At the tail of a pool cleaner, two groups of windows let the water out as it is lifted. Each group needs a non-return flap on the outside: shut by slight suction while the pump runs, pushed open by the water afterwards.

The wall is 2.5 mm thick and curved, with an outside radius of 43 mm about a cross axis 59 mm above the pool floor. Measured from the group's middle and the pool floor, three windows, 28 mm wide and 6 mm high, are centred at −31, 0 and 31 mm, at a height of 41 mm. Above them, at 48 mm, are four 3.1 mm holes at −42, −14, 14 and 42 mm. There is no room for a screwdriver inside.

Salt or chlorinated water and sun. 60,000 flaps a year.

A flat strip would stand off this curve and leak, so the flap is moulded to the wall's 43 mm radius. Silicone is pressed in a heated mould. It stays soft in pool water and sun.

With no room for a screwdriver inside, and a wall too thin to hold a screw's thread, the flap carries its own fixings. Four 3 mm studs fit the 3.1 mm holes, and each ends in a soft barb 4.4 mm across with a tapered nose. Pulled through, the barb snaps open behind the 2.5 mm wall.

A bare nose gives nothing to pull by. It jams with its tip 1.2 mm into a hole 2.6 mm deep, and a soft stud that is only pushed swells and sticks. So each nose runs on into a tail 2.8 mm thick and 15 mm long. It passes freely through the hole and stands out almost 13 mm inside, where pliers grip it from above while the hull is still open; it is cut off once the barb is through.

The sheet is 98 × 15 mm and 1.5 mm thick, from 36 to 51 mm above the pool floor. It laps the windows by 4 mm at the ends and 2 mm below. The studs lie along its upper part, so the lower part hangs free over the windows. Suction draws it onto the wall, and outflowing water bends it out.

The model, in FreeCAD:

```python
"""Tail flap. It lies on the tail's curve, and hangs by its upper edge."""

import FreeCAD as App
import Part
from FreeCAD import Vector
from math import atan2, pi, radians, sqrt, tan

WALL = 2.5
TAIL = (-196, 57)
TAIL_FLAP_AT, TAIL_FLAP, TAIL_FLAP_R = (70, 43.5), (98, 15), 2  # as (y, z)
STUDS, STUD_Z, STUD_D, STUD_BARB = (-42, -14, 14, 42), 48, 3, 0.7
STUD_TAIL = (2.8, 15)  # thickness, length
FLOOR_Z, TAIL_R = 16, 43
FLAP_THICK = 1.5

X = Vector(1, 0, 0)


def tail_form(inset):
    """The round of the tail, between the floor and the slightly leaning rear wall, moved inward by inset."""
    lean = atan2(3.9, 200 - FLOOR_Z)
    centre_x = TAIL[0] + 0.9 + TAIL_R * tan(pi / 4 - lean / 2)
    return Part.makeCylinder(TAIL_R - inset, 120, Vector(centre_x, -60, FLOOR_Z + TAIL_R), Vector(0, 1, 0))


length, width = TAIL_FLAP
sheet = Part.makeBox(25, length, width, Vector(TAIL[0] - 5, -length / 2, TAIL_FLAP_AT[1] - width / 2))
sheet = sheet.makeFillet(TAIL_FLAP_R, [e for e in sheet.Edges if e.BoundBox.XLength > 24])
sheet = sheet.common(tail_form(-FLAP_THICK)).cut(tail_form(0))

# barbed studs, which are pulled through the wall by their tails; these are then cut off
neck = TAIL[0] + TAIL_R - sqrt((TAIL_R - WALL) ** 2 - (FLOOR_Z + TAIL_R - STUD_Z) ** 2)
barb_r = STUD_D / 2 + STUD_BARB
tail_r = STUD_TAIL[0] / 2
nose = (barb_r - tail_r) / tan(radians(20))  # here the nose is as thin as its tail
tail_start, tail_end = neck + 1.5 + nose, neck + 3.7 + STUD_TAIL[1]

studs = []
for y in STUDS:
    shank = Part.makeCylinder(STUD_D / 2, neck + 2 - TAIL[0], Vector(TAIL[0], y, STUD_Z), X)
    barb = Part.makeCylinder(barb_r, 2.5, Vector(neck - 1, y, STUD_Z), X).common(tail_form(WALL))
    cone = Part.makeCone(barb_r, tail_r, nose, Vector(neck + 1.5, y, STUD_Z), X)
    tail = Part.makeCylinder(tail_r, tail_end - tail_start, Vector(tail_start, y, STUD_Z), X)
    studs += [shank.common(tail_form(-FLAP_THICK / 2)), barb, cone, tail]

result = sheet.multiFuse(studs).removeSplitter()
Part.show(result)
```
